A loaded basket slides onto its metal rack on four of these, each lying on a 2 mm foam cushion in a recess. The recess is 20.8 x 9.3 mm and 2.2 mm deep, with corners of 3.15 mm radius at one end and 1.65 mm at the other. Its floor is 1.1 mm thick and has a slot, 3.4 mm lengthwise by 3.0 mm across, centred 3.5 mm from the middle toward the end with the small corners; the cushion has the same slot. Below the floor 3 mm are free. On the basket's other side the recess is mirrored. Each carries 30 N, which sinks the cushion 0.5 mm, and the recess's rim must then stay at least 0.8 mm off the rack. The rack's edge arrives across the short way. The part must not fall out; 80,000 a year, outdoors.

Acetal slides easily on metal, shrugs off water and moulds well with small snap legs. Black suits it to the open air.

The plate is 20.5 x 9 mm, leaving 0.15 mm all round so that it can sink freely. Its outline is the same above and below its long axis, so half a turn fits it to the mirrored recess. It is 1.7 mm thick: on the squeezed cushion it stands 1.5 + 1.7 - 2.2 = 1.0 mm proud. A 0.7 mm chamfer lets the rack's edge ride up.

Two legs pass through the slot, and their barbs catch under the floor, 3.1 mm below the plate. They hold the skid but let it move down. Each barb catches by 0.35 mm. A leg 0.6 mm thick bends that far at a strain of about 1.5 x 0.6 x 0.35 / 3.1² = 3.3%, which acetal takes once at assembly. The tips, 1.2 mm beyond the catch, then swing in by 0.35 x (1 + 1.5 x 1.2 / 3.1) = 0.55 mm each. The legs stand 1.4 mm apart, which leaves each tip 0.7 mm; with legs 0.8 mm thick the tips would meet after 0.5 mm, just before the barbs are through.

The model, in CadQuery:

```python
"""Skid. The basket slides on it, and the rack's edge rides up its chamfer.

Drawn with the basket upside down, so the sliding face is on top; z = 0 is the plate's underside, on the cushion.
"""

import cadquery as cq

PAD_L = 20.5
PAD_W = 9
PAD_R = 1.5
PAD_CORNER_R = 3
PAD_T = 2
SKID_T = 1.7
SKID_EDGE = 0.7
PAD_FLOOR = 1.1
SNAP_X, SNAP_L, SNAP_W, SNAP_T, BARB, BARB_L = -3.5, 3, 2.6, 0.6, 0.55, 1.2  # two legs keep it there, and let it sink

outside, catch = SNAP_W / 2, -PAD_T - PAD_FLOOR
piece = (
    cq.Workplane("XY")
    .box(PAD_L, PAD_W, SKID_T, centered=(True, True, False))
    .edges("|Z and <X").fillet(PAD_R)
    .edges("|Z and >X").fillet(PAD_CORNER_R)
    .faces(">Z").edges().chamfer(SKID_EDGE)
)
leg = (
    cq.Workplane("YZ", origin=(SNAP_X, 0, 0))
    .polyline([
        (outside - SNAP_T, 0),
        (outside - SNAP_T, catch - BARB_L),
        (outside, catch - BARB_L),
        (outside + BARB, catch),
        (outside, catch),
        (outside, 0),
    ])
    .close()
    .extrude(SNAP_L / 2, both=True)
)

result = piece.union(leg).union(leg.mirror("XZ"))
```
